Cover for the power-pack opening in the front of a saw's base; 150 a year.

The opening is 494 wide. From the panel's centre it reaches 197 down and 152 up. Four M5 threads wait in the wall at x = ± 261, z = ± 184. A bracket stands on the wall 281 to the right of the centre, a tray closes the space 213 above it, and the wall ends 208 below it.

Behind the panel a 0.75 kW motor and an oil tank give off heat, so leave at least 30 cm² for air. The panel carries no load. It is taken off by hand for service and sits where coolant drips and people brush past.

Nothing loads this cover, so 2 mm DC01 sheet is enough. It is laser-cut flat, with no folds, and weighs about 3.5 kg, which one person can hold while starting the screws.

At 554 x 412 mm it overlaps the opening by 30 at each side, 54 at the top and 9 at the bottom. That keeps 4 mm clear of the bracket. The four holes are 5.5 mm for M5.

Three slanted slots, 12 mm wide, let the warm air out. Two are 80 long and the middle one is 149. Together they open 36 cm², above the 30 asked for. The laser cuts them with the outline, so they need no tool of their own.

The corners are rounded to 3 mm. Outer edges and slots are broken before powder coating, since hands grip the panel there and the coat is thin on a sharp edge.

The model, in build123d:

```python
"""Access panel. It lies flat, as it is cut, its centre at the origin: y is the height on the wall (the brief's z), and z runs outward from the wall's face."""

import math
from build123d import *

SHEET = 2
PANEL_W = 554
PANEL_H = 412
PANEL_HOLES = [(x, z) for x in (-261, 261) for z in (-184, 184)]
VENTS, VENT_W, VENT_ANGLE = [(-45, -4, 80), (0, 4, 149), (45, 12, 80)], 12, -29
CLEAR = {4: 4.5, 5: 5.5, 6: 6.6, 8: 9, 10: 11, 12: 13.5, 16: 17.5, 20: 22}  # clearance holes
Z = Vector(0, 0, 1)
CUT = Mode.SUBTRACT


def corners(x0, x1, y0, y1, r=0):
    return [(x0, y0, r), (x1, y0, r), (x1, y1, r), (x0, y1, r)]


def centred(w, h, r=0, at=(0, 0)):
    return corners(at[0] - w / 2, at[0] + w / 2, at[1] - h / 2, at[1] + h / 2, r)


def sketch(points):
    """A face through corners (x, y) or (x, y, radius)."""
    spots, runs = [Vector(*p[:2]) for p in points], []
    for k, p in enumerate(points):
        here, r = spots[k], p[2] if len(p) > 2 else 0
        a, b = (spots[k - 1] - here).normalized(), (spots[(k + 1) % len(spots)] - here).normalized()
        half = math.radians(a.get_angle(b)) / 2
        runs.append([here + a * r / math.tan(half), here + (a + b).normalized() * (r / math.sin(half) - r), here + b * r / math.tan(half)] if r else [here])
    edges = []
    for run, following in zip(runs, runs[1:] + runs[:1]):
        if len(run) > 1:
            edges.append(Edge.make_three_point_arc(*run))
        if (following[0] - run[-1]).length > 1e-6:
            edges.append(Edge.make_line(run[-1], following[0]))
    return Face(Wire(edges))


def pad(points, z0, z1, mode=Mode.ADD):
    """Extrudes an outline in (x, y) from z0 to z1."""
    extrude(Pos(0, 0, z0) * sketch(points), z1 - z0, dir=Z, mode=mode)


def holes(d, places=((0, 0),)):
    """Through holes along z."""
    with Locations(*places):
        Hole(d / 2)


with BuildPart() as panel:
    pad(centred(PANEL_W, PANEL_H, 3), 0, SHEET)
    with BuildSketch():
        for x, z, length in VENTS:
            with Locations((x, z)):
                SlotOverall(length, VENT_W, rotation=VENT_ANGLE)
    extrude(amount=SHEET, mode=CUT)
    holes(CLEAR[5], PANEL_HOLES)

result = panel.part
```
